A prosthesis's forearm cuff needs a soft piece from one side bar to a joining web opposite the closure. The same piece serves two cuffs on each arm, so we need 100 a year.

Take y outward from the arm's middle and z toward the closure. The bar's inner face is at y = 42, centred on z = 0 and 20 mm wide. On one cuff two 4 mm posts hold the piece, at z = 4.5 and -4.5. On the other, two M3 screws hold it at z = 0, 10 mm apart along the arm. A closing wing lies inside it on the bar.

The web lies outside it and takes two 3 mm rivets, 9 mm apart along the arm, at y = 22.8, z = -37.8, where the surface slopes at 45°.

It bears on the limb, must fold freely, and pulls with up to 250 N. The fitter must be able to shorten it by about 15 mm for a thin limb. Expect daily sweat.

It has to fold round any limb yet not stretch under 250 N, which suits a flat strip of TPU-coated webbing, 1.5 mm thick. The coating wipes clean. The laser cuts outline and holes in one pass, and the strip takes its curve when it is fitted.

At 24 mm wide, the row of two screw holes leaves 17.2 mm, so the pull gives 250 / (17.2 × 1.5) = 9.7 MPa. The strip is about 59 mm long: 17 mm flat on the bar, a curl of 24.5 mm outside radius, and a straight run of 23 mm to the end. The rivets sit 6 mm from that end.

The bar end carries both hole patterns, 4.2 mm for posts and 3.4 mm for screws, about one centre 8.5 mm from the edge. That way one piece fits either cuff. The same pattern repeats 16 mm further in; the fitter moves to it and cuts off the spare end.

The part in build123d (millimetres):

```python
"""High forearm half."""

from math import asin, atan2, cos, radians, sin
from build123d import *

SCREW_PITCH = 9
M3_HOLE = 3.4
POST_HOLE = 4.2
WEBBING_T = 1.5
BULGE = 1
FOOT_END = 8.5
TAKE_UP = 16
LOW_HALF_TAKE_UP = 24
STRUT_FIXING = 10  # between the two M3 screws, along the arm
BLUE_IN = 42
HALF_W = 24
LAND = 13
LAND_SCREW = 7
RIVET_HOLE = 3.2
LAND_HOLES = [(side * SCREW_PITCH / 2, LAND_SCREW) for side in (1, -1)]
FOREARM_WINGS = (10, 6)
FOREARM_SPARES = (1, 1)
SOFT_R = 24.5  # the soft halves curl tighter, from beside the bar
SOFT_WINGS = (-45, 252)


def polar(r, angle, about=(0, 0)):
    return about[0] + r * cos(radians(angle)), about[1] + r * sin(radians(angle))


def taut(turns):
    """The straight runs of a tape round turns of (centre, radius); a positive radius turns it left."""
    runs = []
    for (a, r), (b, s) in zip(turns, turns[1:]):
        heading = atan2((b - a).Y, (b - a).X) - asin((s - r) / (b - a).length)
        right = Vector(sin(heading), -cos(heading))
        runs.append((a + right * r, b + right * s))
    return runs


def tape_section(turns):
    runs = taut(turns)
    with BuildSketch() as section:
        with BuildLine():
            for side in (1, -1):
                shifts = [Vector((b - a).Y, -(b - a).X).normalized() * side * WEBBING_T / 2 for a, b in runs]
                edge = [(a + s, b + s) for (a, b), s in zip(runs, shifts)]
                for (a, b), following in zip(edge, edge[1:] + [None]):
                    Line(a, b)
                    if following:
                        TangentArc(b, following[0], tangent=b - a)
            Line(runs[0][0] + shifts[0], runs[0][0] - shifts[0])
            Line(runs[-1][1] + shifts[-1], runs[-1][1] - shifts[-1])
        make_face()
    return section.sketch


def tape_middle(turns):
    runs = taut(turns)
    with BuildLine() as middle:
        for (a, b), following in zip(runs, runs[1:] + [None]):
            Line(a, b)
            if following:
                TangentArc(b, following[0], tangent=b - a)
    return middle.wire()


def foot_holes(spares, forearm, take_up=TAKE_UP):
    """Along, across and diameter: a pair for the posts, and on the forearm a second pair for the M3 screws."""
    stations = [FOOT_END + take_up * k for k in range(1 + spares)]
    posts = [(along + side * SCREW_PITCH / 2, 0, POST_HOLE) for along in stations for side in (-1, 1)]
    return posts + [(along, side * STRUT_FIXING / 2, M3_HOLE) for along in stations for side in (-1, 1) if forearm]


def land_holes(d):
    return [(along - LAND, across, d) for across, along in LAND_HOLES]


def on_tape(turns, distances):
    """Planes in the middle of a tape at those distances along it; a negative one counts from the far end."""
    middle = tape_middle(turns)
    steps = [distance % middle.length / middle.length for distance in distances]
    return [Plane((0, (middle @ t).X, (middle @ t).Y), x_dir=(1, 0, 0), z_dir=(0, (middle % t).Y, -(middle % t).X)) for t in steps]


def tape(turns, width, holes):
    with BuildPart() as strip:
        with BuildSketch(Plane.YZ):
            add(tape_section(turns))
        extrude(amount=width / 2, both=True)
        for along, across, d in holes:
            with Locations(*on_tape(turns, [along])), Locations((across, 0)):
                Hole(d / 2, WEBBING_T)
    return strip.part


def land(angle, way, r=BLUE_IN + BULGE, about=(0, 0)):
    """The flat end of a wing or a soft half: y runs to its tip, which lies anticlockwise for way = 1."""
    return Plane((0, *polar(r, angle, about)), x_dir=(-way, 0, 0), z_dir=(0, *polar(1, angle)))


def soft_centre(low):
    return (BLUE_IN - SOFT_R) * (1 - 2 * low), -FOOT_END


def soft_land(low):
    return land(SOFT_WINGS[low], 2 * low - 1, SOFT_R, soft_centre(low))


def half_turns(low, longer):
    side, middle = 1 - 2 * low, WEBBING_T / 2
    return [(Vector(side * (BLUE_IN - middle), FOOT_END), 0), (Vector(*soft_centre(low)), side * (middle - SOFT_R)),
            (on_land(soft_land(low).location, LAND + longer[low], -middle), 0)]


def half_holes(low, longer, spares):
    forearm = longer == FOREARM_WINGS
    return foot_holes(spares[low], forearm, LOW_HALF_TAKE_UP if forearm and low else TAKE_UP) + land_holes(RIVET_HOLE)


def on_land(place, along, above):
    point = (place * Pos(0, along, above)).position
    return Vector(point.Y, point.Z)


low = 0
longer = FOREARM_WINGS
spares = FOREARM_SPARES

result = tape(half_turns(low, longer), HALF_W, half_holes(low, longer, spares))
```
